Needed: the top plate of a humanoid robot's torso, five a year. The neck's pan servo hangs under it, and the head may hit the ground in a fall. The datum is the pan axis, with y to the rear, in mm.

- Two 6.35 mm square bars below, at y = -31 and 62, have M3 threads at x = ±24. Side frames are 160 apart.
- The servo's case threads are M2.5 at (±15, 19) and (±15, 35.5). Its 21 mm horn comes up through the plate. Its gear cover, 20.4 wide and 3 high, runs from y = 12.5 to 32.5.
- Pan torque is up to 3.1 N m.
- Leads pass at (±40, 41) in bought grommets for 22 mm holes and sheet of up to 2 mm.
- A 12 mm push button sits at (66, 41).
- A supply socket, 8.1 x 15.7, sits at (-66, 41), with screws 12.5 before and behind.
- Warm air must escape upward.

The grommets take sheet of up to 2 mm, so I use 1.9 mm stock. So much has to pass through this plate that only ribs remain, and the head's blows in a fall go through them. I therefore take 7075-T6, which yields far later than 6061, and laser-cut it flat.

One keyhole opening clears horn and gear cover: 23 mm round the horn, then 21.4 mm wide back to y = 33. The servo's lands bear on the metal beside it. Its four screws share the pan torque at a radius of 17 mm, so each takes 3,100 / (4 x 17) = 46 N.

Two vents of 48 x 47 mm let the warm air out at the sides, and two slots lighten the plate before and behind the servo. The narrowest rib by the horn is 5.5 mm. Button, socket and grommets get plain holes with 0.3 mm of play for the button. At 159 mm wide the deck fits between the side frames with 0.5 mm to spare on each side.

The model, in build123d:

```python
"""Top deck. The pan servo hangs under it, tail to the back."""

from collections import namedtuple
from functools import cache
from build123d import *

ARM_PLATE = 1.9
PLATE = 2.28
THICK = 4.76
CLEAR = {2: 2.2, 2.5: 2.7, 3: 3.4, 4: 4.5}
Servo = namedtuple("Servo", "width nose tail land lug rows horn circle thread pilot proud")
NECK = Servo(36, 11.5, 39.5, 15, 15, (19, 35.5), 21, 16, 2, 9, 0)        # MX-28 faces
HUMP_PLAY = 0.5
BUS_D = 3
Grommet = namedtuple("Grommet", "hole bore panel")
GROMMETS = {"Yoke grommet": Grommet(16, 11, THICK), "Sole grommet": Grommet(16, 11, PLATE), "Deck grommet": Grommet(22, 16, ARM_PLATE),
            "Cap grommet": Grommet(12, BUS_D, PLATE)}
TORSO_IN = 80                 # half the width between the side frames
BAR = 6.35
FRONT_Y, REAR_Y = -31, 62
DECK_Z = 235
DECK_BARS = [(y, DECK_Z - BAR / 2) for y in (FRONT_Y, REAR_Y)]
BAR_DECK_X = 24
DECK_CABLES = [(x, 41) for x in (-40, 40)]
DECK_WINDOWS = [(-22, 40, 10), (49, 46, 16)]           # before and behind the pan servo: middle, length, width
Button = namedtuple("Button", "at d body deep head high key")
START = Button((66, 41), 12, 10, 18, 8, 4, 14)
BUTTON_PLAY = 0.3
TETHER_AT = (-66, 41)
TETHER_HOLE = (8.4, 16)
TETHER_BOLTS = 12.5


def case_bolts(servo, rows=None):
    return [(x, -y) for y in rows or servo.rows[-2:] for x in (-servo.lug, servo.lug)]


def hump(servo, play=0):
    """The gear cover's middle, width, length and corner; with play, those of a window for it."""
    start, end = servo.horn / 2 + 2 - play, servo.tail - 7 + play
    return -(start + end) / 2, 2 * (servo.lug - 4.8 + play), end - start, 3 + play


@cache
def hump_outline(servo, play=HUMP_PLAY):
    middle, *size = hump(servo, play)
    with BuildSketch() as outline:
        with Locations((0, middle)):
            RectangleRounded(*size)
    return outline.sketch


def deck_bolts(bars, out=BAR_DECK_X):
    return [(x, y) for y, _ in bars for x in (-out, out)]


@cache
def deck_outline(bars):
    with BuildSketch() as outline:
        with Locations((0, (FRONT_Y + REAR_Y) / 2)):
            RectangleRounded(2 * TORSO_IN - 1, REAR_Y - FRONT_Y + BAR, 2)
        with Locations(*deck_bolts(bars)):
            Circle(CLEAR[3] / 2, mode=Mode.SUBTRACT)
    return outline.sketch


with BuildPart() as part:
    with BuildSketch():
        add(deck_outline(tuple(DECK_BARS)))
        with Locations(Location((0, 0), 180)):
            Circle(NECK.horn / 2 + 1, mode=Mode.SUBTRACT)
            add(hump_outline(NECK), mode=Mode.SUBTRACT)
            Rectangle(hump(NECK, HUMP_PLAY)[1], NECK.horn, align=(Align.CENTER, Align.MAX), mode=Mode.SUBTRACT)
            with Locations(*case_bolts(NECK)):
                Circle(CLEAR[2.5] / 2, mode=Mode.SUBTRACT)
        with GridLocations(100, 1, 2, 1):                           # warm air leaves over the shoulder servos
            RectangleRounded(48, 47, 6, mode=Mode.SUBTRACT)
        for y, *size in DECK_WINDOWS:
            with Locations((0, y)):
                SlotOverall(*size, mode=Mode.SUBTRACT)
        with Locations(*DECK_CABLES):
            Circle(GROMMETS["Deck grommet"].hole / 2, mode=Mode.SUBTRACT)
        with Locations(START.at):
            Circle((START.d + BUTTON_PLAY) / 2, mode=Mode.SUBTRACT)
        with Locations(TETHER_AT):
            Rectangle(*TETHER_HOLE, mode=Mode.SUBTRACT)
            with Locations((0, -TETHER_BOLTS), (0, TETHER_BOLTS)):
                Circle(CLEAR[2.5] / 2, mode=Mode.SUBTRACT)
    extrude(amount=ARM_PLATE)

result = part.part
```
